An 8 mm rod of cold-drawn 316L passes through an 8.1 mm hole in a rotor's front ring and is drawn tight by a nut at its far end. The rod is plain bar, so it needs a head in front, made separately.

The rod stands 4 mm out of the ring's front face, with a hexagon socket in its end that must stay open. The nut pulls with 1 kN at most. Wafers are slid in past the head by hand. Their edges pass 8.1 mm from the rod's axis and must stay at least 1.5 mm clear of the head. Everything is wetted with deionised water and spins at up to 2,800 rpm.

We use 600 a year.

The head is a small collar, turned and parted off from 316L bar so that it matches the rod it is welded to. As a separate piece it lets the rod stay plain ground bar, instead of being turned down from a thicker one.

The outside is 12.7 mm. That leaves 8.1 − 6.35 = 1.75 mm to the passing wafers, above the 1.5 mm asked for. The bore is 8.1 mm, an easy fit on the rod. On the ring the collar bears with about 75 mm², so the nut's 1 kN presses with 13 MPa.

It is 4 mm high and so ends level with the rod. The joint between the two lies open at the front for the weld, and the socket stays free. A 1 mm chamfer takes the sharp corner off the front edge, where hands and wafers pass.

The model, in FreeCAD:

```python
"""Rod head."""

import FreeCAD as App
import Part
from FreeCAD import Vector

ROD_D = 8
SLEEVE_D = 12.7
ROD_HEAD_H = 4


def half_section(*corners):
    """The section (r, z) of a turned piece."""
    points = [Vector(x, 0, z) for x, z in corners]
    return Part.Face(Part.makePolygon(points + points[:1]))


r, bore = SLEEVE_D / 2, ROD_D / 2 + 0.05
section = half_section((bore, -ROD_HEAD_H), (r - 1, -ROD_HEAD_H), (r, 1 - ROD_HEAD_H), (r, 0), (bore, 0))
head = section.revolve(Vector(0, 0, 0), Vector(0, 0, 1), 360)

result = head
Part.show(result)
```
